On a hi-hat, the top cymbal hangs from a clutch that grips the pull rod. This is the clutch's central part. Datum: its lower end.

- The rod is 7 mm, chromed steel. The stem slides along it for setting and is then locked with an M6 wing screw, turned by hand to about 1.5 Nm.
- The cymbal's hole is 12.7 mm. The cymbal sits between two felts, each 10 mm thick with a 12 mm hole.
- Two round nuts, M12 x 1 and 6 mm high, press on the felts from above and lock each other.
- A bottom nut, M10 x 0.75, comes off to fit the cymbal. It must always stop with its top face at 6.5 mm.
- A stamp pulls the rod down with 235 N, and the grip must hold.
- 10,000 a year, in full view.

Everything here is round and threaded, so the stem is turned from free-cutting steel bar and chromed. Its 7.2 mm bore slides on the rod.

The main thread is M12 x 1, which passes the cymbal's hole with 0.7 mm of play. Below it, a 6.5 mm long end steps down to M10 x 0.75. The shoulder between them is the bottom nut's stop. The wall under that small thread is only 0.9 mm, but it carries the cymbal's weight and not the stamp.

The 12 mm diameter ends at 44 mm. Felts and top nuts stack up to 38.5 mm, and thread runs to 42, which leaves 3.5 mm for the cymbal and for adjustment.

The head is 20 mm across and 14 mm high, so the wing screw gets 6.4 mm of thread from one side. At 1.5 Nm it presses with 1,250 N. Two steel faces at 0.15 friction hold 375 N against the 235 N pull.

CAD program (OpenSCAD, mm):

```openscad
// Clutch stem.

$fn = 96;

STEM_D = 12;
STEM_END_D = 10;
STEM_BORE = 7.2;
STEM_LEN = 44;
HEAD_D = 20;
HEAD_H = 14;
BOTTOM_NUT_H = 14;
EDGE = 0.5;
RECESS = 7.5;
STEM_END = BOTTOM_NUT_H - RECESS;

CROSS_HOLE_D = 6;
TOTAL_H = STEM_LEN + HEAD_H;
eps = 0.01;

module stem() {
    difference() {
        rotate_extrude()
            polygon([
                [0, 0],
                [STEM_END_D / 2 - EDGE, 0],
                [STEM_END_D / 2, EDGE],
                [STEM_END_D / 2, STEM_END],
                [STEM_D / 2, STEM_END],
                [STEM_D / 2, STEM_LEN],
                [HEAD_D / 2, STEM_LEN],
                [HEAD_D / 2, TOTAL_H - EDGE],
                [HEAD_D / 2 - EDGE, TOTAL_H],
                [0, TOTAL_H]
            ]);
        translate([0, 0, -eps])
            cylinder(d = STEM_BORE, h = TOTAL_H + 2 * eps);
    }
}

// Opens one side of the head, from the bore outwards
module cross_hole() {
    translate([0, 0, STEM_LEN + HEAD_H / 2])
        rotate([0, 90, 0])
            cylinder(d = CROSS_HOLE_D, h = HEAD_D);
}

difference() {
    stem();
    cross_hole();
}
```
